- Frame of a drone's cargo release. 100 a year, outdoors.
- Datum: mounting face, z up; everything hangs below. Held by M6 screws at (0, ±44).
- Load: 490 N at x = 0, y = 0, times 1.8 in a hard climb.
- Hook: 11.6 wide, on a 5 mm pin along y at x = 11, z = -23. Its top lies at z = -18 when shut; stop it 1° above that. The sling's ring, of 8 mm wire, needs free space round x = 0.
- Bolt under the hook's tip: 8 mm, along y at x = -56, z = -29, in two bushes 10 × 12 long. Its clip stops on a face at y = 18, and its spring on one at y = 39. Its knob must stop at y = 85.
- Sensor: M5 × 0.5, at x = -56, z = -21.5, facing the hook from -y.
- Servo: ears on x = -32.9; M4 at y = 35.65 and 85.15, z = -19.75 and -29.75.

Hook, bolt, sensor and servo must line up, so one piece carries them all. It is a 6 mm plate with cheeks and posts standing below it, milled from 6061-T6 bar. The bushes' bore runs in line through both bolt cheeks, and so does the hinge hole through its pair. Both are reamed in a jig.

In a hard climb 882 N hangs between the two M6 screws. The plate is weakest where it narrows to 30 mm, 24 mm from a screw: 441 × 24 / 180 = 59 MPa, well inside the material. The hinge takes 56/67 of the load, 737 N, which presses the pin into two 6 mm cheeks with 12 MPa.

Cheeks stand 12 mm apart, 0.2 mm clear of the hook each side. A small post stops the hook just past shut; between it and the hinge cheeks the ring has 11 mm. A 4 mm dowel hole at y = 87 takes the knob's stop. The plate is cut away beside the servo.

CAD program (build123d, mm):

```python
"""Release body."""

import functools
import math
from build123d import *

DOWEL_D, DOWEL_PRESS = 4, 0.02  # the dowel that stops the bolt's knob, and how much smaller its hole is
DOWEL_SEAT = DOWEL_D - DOWEL_PRESS
CLEAR = {3: 3.4, 4: 4.5, 5: 5.5, 6: 6.6, 8: 9}  # clearance holes
BUSH_D = 10
BUSH_L = 12
LEVER_W = 24
LATCH_PIN_D = 5
POST_Y = 44
RELEASE_T = 6
BOLT_Z = -29
SLING_GAP = 12
CHEEK_W = 20
CHEEK_Y = (-18, 18)
BOLT_X = -56
HOOK_PIVOT = (11, -23)
HOOK_H = 10
BOLT_STROKE = 8
BOLT_KNOB = (16, 4)
HOOK_OVERRUN = 1
REAR_CHEEK_W = 15
REAR_CHEEK_Y = (39, 39 + BUSH_L)
SENSOR = (5, 25)
SENSOR_Z = -21.5
HOOK_TOP = HOOK_PIVOT[1] + HOOK_H / 2
HOOK_STOP_X = -HOOK_PIVOT[0] - 1
HOOK_STOP_Z = HOOK_TOP + (HOOK_PIVOT[0] - HOOK_STOP_X) * math.tan(math.radians(HOOK_OVERRUN))
CRANK_R = 8.5
CRANK_PIN_Y = 62
SERVO_AT = (BOLT_X + 25.6, CRANK_PIN_Y + CRANK_R, BOLT_Z + CRANK_R / 2)
SERVO_POST_Z = SERVO_AT[2] - 10
SERVO_HOLES = [(x, y) for x in (-34.85, 14.65) for y in (-5, 5)]  # standard-size servo
UP = (Align.CENTER, Align.CENTER, Align.MIN)
piece = functools.cache


def outline(corners, plane=Plane.XY):
    """A sketch through corners (x, y), or (x, y, radius) where they are rounded."""
    area = sum(a[0] * b[1] - b[0] * a[1] for a, b in zip(corners, [*corners[1:], corners[0]]))
    with BuildSketch(plane) as sketch:
        Polygon(*[c[:2] for c in corners[::1 if area > 0 else -1]], align=None)
        for x, y, radius in (c for c in corners if len(c) == 3):
            fillet(sketch.vertices().sort_by_distance((x, y, 0))[0], radius)
    return sketch.sketch


def slab(x, y, radius, z):
    """A rounded rectangle from x[0] to x[1] and y[0] to y[1], at height z."""
    return outline([(x[0], y[0], radius), (x[1], y[0], radius), (x[1], y[1], radius), (x[0], y[1], radius)], Plane.XY.offset(z))


def holes(points, d, start, end, along="z"):
    """Holes at points (x, y) along z, (y, z) along x or (x, z) along y, in the piece that is being built."""
    place = {"z": lambda a, b: Pos(a, b, start), "x": lambda a, b: Pos(start, a, b) * Rot(0, 90, 0), "y": lambda a, b: Pos(a, start, b) * Rot(-90, 0, 0)}[along]
    with Locations(*[place(*p) for p in points]):
        Cylinder(d / 2, end - start, align=UP, mode=Mode.SUBTRACT)


POSTS = [(0, POST_Y), (0, -POST_Y)]
SERVO_SCREWS = [(SERVO_AT[1] + x, SERVO_AT[2] - y) for x, y in SERVO_HOLES]
SERVO_FACE, SERVO_POST_T = SERVO_AT[0] - 2.5, 6.5
KNOB_Y = CRANK_PIN_Y + 2 * CRANK_R + 2 - BOLT_STROKE
BOLT_STOP_Y = KNOB_Y + BOLT_KNOB[1] + BOLT_STROKE + DOWEL_D / 2
CHEEK_Z, HINGE_Z = BOLT_Z - 8, HOOK_PIVOT[1] - 7  # undersides of the bolt's cheeks and of the hook's


def release_posts():
    """What stands under the body's plate, each at the level of its underside: the cheeks of bolt and sensor, the hook's cheeks, the post that stops the hook, and the servo's posts."""
    w, gap, x = CHEEK_W / 2, SLING_GAP / 2, HOOK_PIVOT[0]
    return [*(slab((BOLT_X - w, BOLT_X + w), (k * gap, k * CHEEK_Y[1]), 2, CHEEK_Z) for k in (1, -1)), slab((BOLT_X - REAR_CHEEK_W / 2, BOLT_X + REAR_CHEEK_W / 2), REAR_CHEEK_Y, 1, CHEEK_Z),
            *(slab((x - 6, x + 8), (k * gap, k * LEVER_W / 2), 2, HINGE_Z) for k in (1, -1)),
            slab((HOOK_STOP_X, HOOK_STOP_X + 6), (-4, 4), 2, HOOK_STOP_Z), *(slab((SERVO_FACE - SERVO_POST_T, SERVO_FACE), (y - 4.2, y + 4.2), 1, SERVO_POST_Z) for y, _ in SERVO_SCREWS[::2])]


@piece
def make_release_body():
    """The sling's ring hangs on the hook, between its hinge and a post. The hook's tip rests on the bolt, which runs in two bushes lined with PTFE."""
    w, x = CHEEK_W / 2, HOOK_PIVOT[0]
    back, end, side = POST_Y + 10, BOLT_STOP_Y + 6, CHEEK_Y[1] + 2
    plan = [(x + 9, -back, 6), (x + 9, back, 6), (SERVO_FACE, back, 5.5), (SERVO_FACE, end, 2), (BOLT_X - w, end, 6), (BOLT_X - w, -side, 2), (-w, -side, 12), (-w, -back, 6)]
    with BuildPart() as body:
        extrude(outline(plan, Plane.XY.offset(-RELEASE_T)), RELEASE_T)
        for post in release_posts():
            extrude(post, -RELEASE_T - post.face().center().Z)
        holes([(BOLT_X, BOLT_Z)], BUSH_D, 0, REAR_CHEEK_Y[1], "y")
        holes([(BOLT_X, SENSOR_Z)], SENSOR[0], CHEEK_Y[0], 0, "y")
        holes([HOOK_PIVOT], LATCH_PIN_D, *CHEEK_Y, "y")
        holes(POSTS, CLEAR[6], -RELEASE_T, 0)
        holes([(BOLT_X, BOLT_STOP_Y)], DOWEL_SEAT, -RELEASE_T, 0)
        holes(SERVO_SCREWS, 4, SERVO_FACE - SERVO_POST_T, SERVO_FACE, "x")
    return body.part


result = make_release_body()
```
